- Insulation over a hot oven chamber: two identical pieces, one on the other, 4,000 a year.
- Datum: x from the hinge-side wall, y rearward from the front wall's flanges, z down from the ceiling's flanges.
- Compartment: a partition at x = 460, a rail at y = 347.2, the chamber's hoops at z = 44.
- The pieces rest on upright insulation along both sides and behind the front wall.
- A steel angle fills the front corner: x = 0 to 52, y = 0 to 44, z = 0 to 44.
- A strip on the front wall, x = 14 to 62, stands 1 proud of the flanges from z = 98 down. The pieces pass it on their way up.
- They enter tilted through a rear opening 426 wide, and are swung flat about their edge at the partition.
- Chamber wall up to 265 °C. Loss through the roof about 50 W at a difference of 180 K.

Two layers of 20 mm fill 40 of the 44 mm and stay 4 mm off the hoops. With ceramic fibre board the loss is 0.07 × 0.159 × 180 / 0.04 = 50 W, as asked. The board stands 265 °C and is stiff enough to span between the uprights.

One board of 40 mm would not go in. Swung flat, its diagonal is √(459² + 40²) = 460.7 mm, and the compartment is 460 wide. At 20 mm the diagonal is 459.4 and it passes.

The outline is 459 × 346.7, which leaves 0.5 mm at each side wall and at the rail. One notch, 63.5 wide and 46 deep, clears the steel angle. It is wider than the angle needs, because the corner must also get past the strip on the front wall. The same notch serves both layers, so there is one piece to make.

Routing needs no tool of its own. The corners have a radius of 3.5 mm, which a 6 mm cutter can follow inside the notch.

The part in build123d (millimetres):

```python
"""Roof blanket. It rests on the upright insulation along both sides and behind the front wall.
The origin is the middle of the full rectangle, on the underside; y points to the front wall and z up."""

from build123d import *

DEPTH = 360
MID_X = 231
SKIN = 1
SHEET = 1
COVER_T = 0.8
PARTITION_X = 2 * MID_X  # the partition's far face, from the outside of the hinge-side wall
STANDOFF = {3: (4.2, 8), 4: (7.1, 10)}  # clinch standoffs: hole, length
CORNER = 45
POST_W = 48
POST_PITCH = 384
COVER_RAIL_Y = COVER_T + STANDOFF[4][1] - SHEET
BLANKET_T = 20
BLANKET_PLAY = 0.5
BLANKET_R = 3.5
BLANKET_ROOM = 2
BLANKET_W = PARTITION_X - 2 * (SHEET + BLANKET_PLAY)
ROOF_YS = (COVER_RAIL_Y + SHEET + BLANKET_PLAY, DEPTH - 2 * SKIN)  # from the rail to the front wall's flanges, measured from the cabinet's rear
CUT = Mode.SUBTRACT
ROOF_Y = sum(ROOF_YS) / 2


def roof_shape():
    """It spans the compartment, with the hinge side at -x."""
    with BuildSketch() as shape:
        Rectangle(BLANKET_W, ROOF_YS[1] - ROOF_YS[0])
        with Locations((-BLANKET_W / 2, DEPTH - SKIN - ROOF_Y)):
            Rectangle(BLANKET_W - POST_PITCH + POST_W + 2 * BLANKET_ROOM, 2 * (CORNER + BLANKET_ROOM), mode=CUT)  # round the steel angle, and past the strip on the front wall
    return shape.sketch


shape = roof_shape()
t = BLANKET_T

with BuildPart() as layer:
    with BuildSketch() as face:
        add(shape)
        fillet(face.vertices() - face.edges().filter_by(GeomType.CIRCLE).vertices(), BLANKET_R)
    extrude(amount=t)

result = layer.part
```
